This plate is the back of the palm in a life-size mechanical right hand and joins its digits to the wrist. Datum: wrist post axis, x toward the thumb, y toward the back of the hand, z up from the shelf; mm.

- Four finger bars, 12 wide, run 64 down from knuckles at x/z 32/198, 9/202, −13.8/198.5 and −36.5/193, leaning 7.5, 2, −3.5 and −8.5° toward the thumb. Their backs lie at y 16 (outer two) and y 22. M2.5 threads: 22 and 47 below each knuckle.
- Thumb bracket: flat at y 16, M3 threads at 27.8/129.2 and 21/125.6, 2.03 dowel holes at 21/130.6 and 26.2/124.2.
- Wrist: a seat at z 117 and a face at y 9, x −18.5 to 12. M3 screws enter 6 mm from the front at x −13 and 6.5, z 121.6.
- 1 N at a fingertip, z 304.
- 20 a year, indoors.

The work here is to hold five digits at their angles, so all their seats are milled in one set-up. The material is 7075 aluminium, nickel plated.

The front face at y 16 carries the outer fingers and the thumb bracket. Between them a hollow goes back to y 20.8. In its floor lie two seats, 12.1 mm wide and 1.2 mm deep, for the inner bars. Their walls set the bars' angle, so the screws only have to clamp.

The back is an arch with its crown at y 25, which leaves from 3 mm down to about 1.6 mm behind the inner seats. Every digit screw comes from behind into a spotface, with 2 mm of metal under its head.

Two reamed 2 mm holes, 3.1 mm deep, hold the bracket's dowels tight. The foot reaches forward to y 9 and has M3 threads 7 mm deep. A 3 mm hole goes through above it.

The model, in build123d:

```python
"""Palm plate."""

from collections import namedtuple
from build123d import *

ADD, CUT, KEEP = Mode.ADD, Mode.SUBTRACT, Mode.INTERSECT
LEAD_IN, REAM_STOCK = 0.3, 0.15
Digit = namedtuple("Digit", "name at lean first second tip bent reach")
REACH = 80
OUTER_Y, INNER_Y = 14, 20  # the two middle knuckles stand further back, which arches the palm
INDEX = Digit("Index", (32, OUTER_Y, 198), (7.5, 0, 0), 45, "Medium", "Finger", 39, REACH)
MIDDLE = Digit("Middle", (9, INNER_Y, 202), (2, 0, 0), 51, "Long", "Finger", 26, REACH)
RING = Digit("Ring", (-13.8, INNER_Y, 198.5), (-3.5, 0, 0), 49, "Long", "Finger", 23, REACH)
LITTLE = Digit("Little", (-36.5, OUTER_Y, 193), (-8.5, 0, 0), 38, "Short", "Little", 39, REACH)
FINGERS = [INDEX, MIDDLE, RING, LITTLE]
PIN_HOLE = 2
EYE_R = 2
WIDTH = 12
BACK = EYE_R
BAR_END = -64
BAR_SCREWS = (-22, -47)
RETAINER_D = 13
PALM_TOP, PALM_LOW = -10.5, 117
SEAT_DEPTH, SEAT_W = 1.2, 12.1  # seats of the two inner metacarpals
PALM_ARCH = [(-43, 17), (-2, 25), (39, 17)]  # its back, as (x, y)
PALM_SWEEP = [(26, 150), (23.5, 128), (19.5, PALM_LOW)]  # its back toward the wrist, as (y, z)
PALM_EDGE = [(20, PALM_LOW), (28, 122.3), (32, 129), (34.5, 150)]  # thumb side, as (x, z)
PALM_EYE, PALM_EYE_D, STEP_OFFSET = (-6, 129.5), 3, 7
SCREW_GRIP, SPOT_D = 2, {2.5: 5.2, 3: 6.2}  # under the screws' heads
MOUNT_SCREWS, MOUNT_DOWELS = [(27.8, 129.2), (21, 125.6)], [(21, 130.6), (26.2, 124.2)]  # as (x, z)
DOWEL_DEPTH = (3.1, 3.6)  # reamed and drilled; the dowels sit tight in the palm plate and slip into the mount
WRIST_X = (-18.5, 12)
WRIST_TOP = 126
PALM_FOOT_Y = 9
WRIST_SCREWS, WRIST_SCREW_Z = (-13, 6.5), 121.6
BASE_D = 160
CLEAR = {1.6: 1.8, 2.5: 2.7, 3: 3.4, 6: 6.6}
PITCH = {1.6: 0.35, 2: 0.4, 2.5: 0.45, 3: 0.5, 6: 1, RETAINER_D: 0.5}
PALM_TAP = (7, 8.2)


def V(pair):
    return Vector(*pair)


def outline(points, radius=0, rounded=None):
    with BuildSketch() as sketch:
        with BuildLine():
            Polyline(*points, close=True)
        make_face()
        if radius:
            corners = points if rounded is None else rounded
            fillet([v for v in sketch.vertices() if any((Vector(v) - V(c)).length < 1e-4 for c in corners)], radius)
    return sketch.sketch


def window(x0, x1, y0, y1, radius=0):
    return outline([(x0, y0), (x1, y0), (x1, y1), (x0, y1)], radius)


def across(sketch, x0, x1, mode=ADD):
    """A side view (y, z) extruded from x0 to x1."""
    extrude(Plane.YZ.offset(x0) * sketch, x1 - x0, dir=(1, 0, 0), mode=mode)


def centred(sketch, width, mode=ADD):
    across(sketch, -width / 2, width / 2, mode)


def through(sketch, y0, y1, mode=ADD):
    """A front view (x, z) extruded from y0 to y1."""
    extrude(Plane.XZ.offset(-y0) * sketch, y1 - y0, dir=(0, 1, 0), mode=mode)


def upright(sketch, z0, z1, mode=ADD):
    extrude(Plane.XY.offset(z0) * sketch, z1 - z0, dir=(0, 0, 1), mode=mode)


def countersink(at, way, d, depth=LEAD_IN):
    over = 0.1
    with Locations(Plane(at, z_dir=way).offset(-over)):
        Cone(d / 2 + depth + over, d / 2, depth + over, align=(Align.CENTER, Align.CENTER, Align.MIN), mode=CUT)


def bore(at, way, d, depth):
    with Locations(Plane(at, z_dir=way)):
        Cylinder(d / 2, depth, align=(Align.CENTER, Align.CENTER, Align.MIN), mode=CUT)


def tapped(at, way, d, depths):
    """A blind thread, with the core hole running on beyond it."""
    bore(at, way, d, depths[0])
    bore(at, way, d - PITCH[d], depths[1])


def reamed(at, way, d, depths):
    """A blind reamed hole with a lead-in, the drilled one running on beyond it."""
    bore(at, way, d, depths[0])
    bore(at, way, round(d, 1) - REAM_STOCK, depths[1])
    countersink(at, way, d)


def digit_frame(digit):
    fan, pitch, roll = digit.lean
    return Pos(*digit.at) * Rot(0, fan, 0) * Rot(pitch, 0, 0) * Rot(0, 0, roll)


def point(place, x=0, y=0, z=0):
    return (place * Pos(x, y, z)).position


def on_palm(digit, x, z):
    """A point of a finger's frame in the palm's front view."""
    p = point(digit_frame(digit), x, 0, z)
    return p.X, p.Z


def on_seat(places):
    """Places of the front view, on the face where the thumb's mount meets the palm plate."""
    return [Vector(x, OUTER_Y + BACK, z) for x, z in places]


def palm_screws():
    """Size and place on its seat of each screw that comes through the palm plate from behind."""
    return [(2.5, point(digit_frame(d), 0, BACK, z)) for d in FINGERS for z in BAR_SCREWS] + [(3, at) for at in on_seat(MOUNT_SCREWS)]


half, low, high = WIDTH / 2, OUTER_Y + BACK, INNER_Y + BACK
top = [on_palm(d, x, PALM_TOP) for d in (INDEX, MIDDLE, RING, LITTLE) for x in (half, -half)]
edge = [(WRIST_X[0], PALM_LOW), *PALM_EDGE, on_palm(INDEX, half, BAR_SCREWS[1] + 4), *top, on_palm(LITTLE, -half, BAR_END), (WRIST_X[0], WRIST_TOP)]
with BuildSketch() as arch:
    with BuildLine():
        ThreePointArc(*PALM_ARCH)
        Polyline(PALM_ARCH[-1], (PALM_ARCH[-1][0], 0), (PALM_ARCH[0][0], 0), PALM_ARCH[0])
    make_face()
with BuildSketch() as sweep:
    with BuildLine():
        ThreePointArc(*PALM_SWEEP)
        Polyline(PALM_SWEEP[-1], (2 * high, PALM_LOW), (2 * high, PALM_SWEEP[0][1]), PALM_SWEEP[0])
    make_face()
hollow = [on_palm(LITTLE, STEP_OFFSET, 20), on_palm(LITTLE, STEP_OFFSET, BAR_END + 2), (WRIST_X[0] + 2, WRIST_TOP + 1), (WRIST_X[1], WRIST_TOP + 1),
          on_palm(INDEX, -STEP_OFFSET, BAR_END), on_palm(INDEX, -STEP_OFFSET, 20)]
with BuildPart() as palm:
    through(outline(edge), low, 2 * high)
    through(window(*WRIST_X, PALM_LOW, WRIST_TOP), PALM_FOOT_Y, low)
    upright(arch.sketch, PALM_LOW, MIDDLE.at[2], KEEP)
    centred(sweep.sketch, BASE_D, CUT)
    through(outline(hollow, 3, hollow[1:5]), low, high - SEAT_DEPTH, CUT)
    for d in (MIDDLE, RING):
        seat = [on_palm(d, x * SEAT_W / 2, z) for x, z in ((-1, 0), (-1, BAR_END - 2), (1, BAR_END - 2), (1, 0))]
        through(outline(seat, 2), high - SEAT_DEPTH, high, CUT)
    for size, at in palm_screws():
        bore(at, (0, 1, 0), CLEAR[size], high)
        bore(at + Vector(0, SCREW_GRIP, 0), (0, 1, 0), SPOT_D[size], high)
    for at in on_seat(MOUNT_DOWELS):
        reamed(at, (0, 1, 0), PIN_HOLE, DOWEL_DEPTH)
    for x in WRIST_SCREWS:
        tapped((x, PALM_FOOT_Y, WRIST_SCREW_Z), (0, 1, 0), 3, PALM_TAP)
    bore((PALM_EYE[0], low, PALM_EYE[1]), (0, 1, 0), PALM_EYE_D, high)

result = palm.part
```
